The right rear corner of a benchtop instrument needs a cover over its upright and electronics, seen from the side and wiped daily. Take the upright's rear face, the case's side plane and the deck as datums: the upright has M4 threads in its rear face, 17 mm inboard of the side plane and 35, 185, 305 and 515 above the deck, and a rear panel is clamped over the cover by the same screws. The clear side pane ends on a line that runs from 79 mm ahead of the rear face at deck level to 97 ahead at 548 above it; there the cover must back an aluminium angle whose taped leg spans 4 to 19 mm inboard. A roof liner passes 23 mm inboard, and a round badge with an 11.8 mm hub sits 49 ahead and 528 up. The base below is a raw casting that ends at deck level, and the cap begins 548 above it. The instrument runs on mains; the upright is bare aluminium and earthed. Loads are those of a hand; volume is 300 a year.

A channel of three faces does all the jobs: the side is seen, the rear flange is clamped under the panel, and the front flange backs the pane's angle. All three come from one blank of 1.5 mm steel by laser and brake.

The front bend leans by 1.9° to follow the pane's edge, since 18 mm of offset over 548 mm gives that angle. Its flange ends 22 mm inboard, past the angle's 19 mm and 1 mm short of the roof liner.

The rear flange has four 4.5 mm holes for the M4 screws, so the cover adds no fasteners of its own. The rear corner is bent to an inside radius of 4 mm. A 12 mm hole takes the badge's hub.

The cover starts 1 mm above the deck's level to stay off the raw casting. The two flanges face each other, but at about 22 mm high and 77 mm or more apart they clear an ordinary punch. Powder coating takes the wiping. It would also insulate the cover, which must be earthed, so the rear flange's whole inner face is masked: coating left between the screws could hold it off the upright. The screws then press bare steel on the bare upright.

CAD program (build123d, mm):

```python
"""Right corner cover.

Origin on the bench, under the middle of the case's front, with y to the rear and z up:
the side plane lies at x = 325, the upright's rear face at y = 596 and the deck at z = 115.
"""

import math
from collections import namedtuple
from build123d import *

RIGHT = (1, 0, 0)
BACK = (0, 1, 0)
UP = (0, 0, 1)
SIDES = (1, -1)
HANGING = (Align.CENTER, Align.CENTER, Align.MAX)
CUT = Mode.SUBTRACT
CLEARANCE = {2: 2.4, 2.5: 2.9, 3: 3.4, 4: 4.5, 5: 5.5, 6: 6.6, 8: 9}
BUTTON = "ISO7380"
Screws = namedtuple("Screws", "kind d length grip seats")  # grip: what lies between the head's seat and the thread


def facing(way, *points):
    """Places at the points, with their z axis along way."""
    return [Plane(origin=p, z_dir=way).location for p in points]


def boss(seats, d, depth, start=0, mode=Mode.ADD):
    with Locations(*[seat * Pos(0, 0, -start) for seat in seats]):
        Cylinder(d / 2, depth - start, align=HANGING, mode=mode)


def bore(seats, d, depth, start=0):
    boss(seats, d, depth, start, CUT)


def outline(points, plane=Plane.XY):
    """A polygon; a third number at a corner rounds it."""
    with BuildSketch(plane) as sketch:
        Polygon(*[p[:2] for p in points], align=None)
        for p in points:
            if len(p) > 2:
                fillet(sketch.vertices().sort_by_distance((*p[:2], 0))[0], p[2])
    return sketch.sketch


def prism(points, axis, span, mode=Mode.ADD):
    """The outline drawn out along X (points are y, z), Y (x, z) or Z (x, y)."""
    plane, way = {"X": (Plane.YZ.offset(span[0]), RIGHT), "Y": (Plane.XZ.offset(-span[0]), BACK), "Z": (Plane.XY.offset(span[0]), UP)}[axis]
    extrude(outline(points, plane), amount=span[1] - span[0], dir=way, mode=mode)


def folded(path, t, axis, span, r=None):
    """A strip of sheet along the path of its middle plane, with an inside radius of one thickness unless a corner gives its own."""
    r, points = r or t, [Vector(*p[:2]) for p in path]
    ways = [(b - a).normalized() for a, b in zip(points, points[1:])]
    faces = []
    for side in SIDES:
        face = []
        for k, p in enumerate(points):
            a, b = ways[max(k - 1, 0)], ways[min(k, len(ways) - 1)]
            q = p + Vector(-a.Y - b.Y, a.X + b.X) * (side * t / 2 / (1 + a.dot(b)))
            turn = a.cross(b).Z
            face.append((q.X, q.Y, (path[k][2] if len(path[k]) > 2 else r) + t * (side * turn < 0)) if abs(turn) > 1e-6 else (q.X, q.Y))
        faces.append(face)
    prism(faces[0] + faces[1][::-1], axis, span)


HALF = 325
TOP = 663
DECK_Z = 115
POST_X = 302
SEAM = [(517, DECK_Z), (499, TOP)]  # where the white rear covers begin
COVER_T, CAST_GAP = 1.5, 1  # covers and panes keep that far off the raw casting


def seam(z):
    (y0, z0), (y1, z1) = SEAM
    return y0 + (y1 - y0) * (z - z0) / (z1 - z0)


UPRIGHT_X = (POST_X, POST_X + 12)
UPRIGHT_Y = (524, 596)
REAR_Y = UPRIGHT_Y[1] + COVER_T
REAR_SCREWS = Screws(BUTTON, 4, 12, 2 * COVER_T, facing(BACK, *[(sum(UPRIGHT_X) / 2, REAR_Y + COVER_T, z) for z in (150, 300, 420, 630)]))
SEAM_LEAN = math.atan2(SEAM[0][0] - SEAM[1][0], SEAM[1][1] - SEAM[0][1])
SEAM_AT = Location((0, *SEAM[0]), (math.degrees(SEAM_LEAN), 0, 0))
DISC_AT = (547, 643)
DISC_HUB = 12

x, inner, r, low = HALF - COVER_T / 2, UPRIGHT_X[0] + 1, 2 * COVER_T, DECK_Z + CAST_GAP
long = (TOP - DECK_Z) / math.cos(SEAM_LEAN)
with BuildPart() as flange:
    folded([(x, r + 5), (x, COVER_T / 2), (inner, COVER_T / 2)], COVER_T, "Z", (CAST_GAP + 0.5, long - 0.5))
with BuildPart() as cover:
    folded([(x, REAR_Y - 20), (x, REAR_Y - COVER_T / 2, 4), (UPRIGHT_X[0], REAR_Y - COVER_T / 2)], COVER_T, "Z", (low, TOP))
    prism([(seam(low) + r + 0.01, low), (REAR_Y - 10, low), (REAR_Y - 10, TOP), (seam(TOP) + r + 0.01, TOP)], "X", (HALF - COVER_T, HALF))
    with Locations(SEAM_AT):
        add(flange.part)
    bore(REAR_SCREWS.seats, CLEARANCE[4], 5)
    bore(facing(RIGHT, (HALF, *DISC_AT)), DISC_HUB, COVER_T)

result = cover.part
```
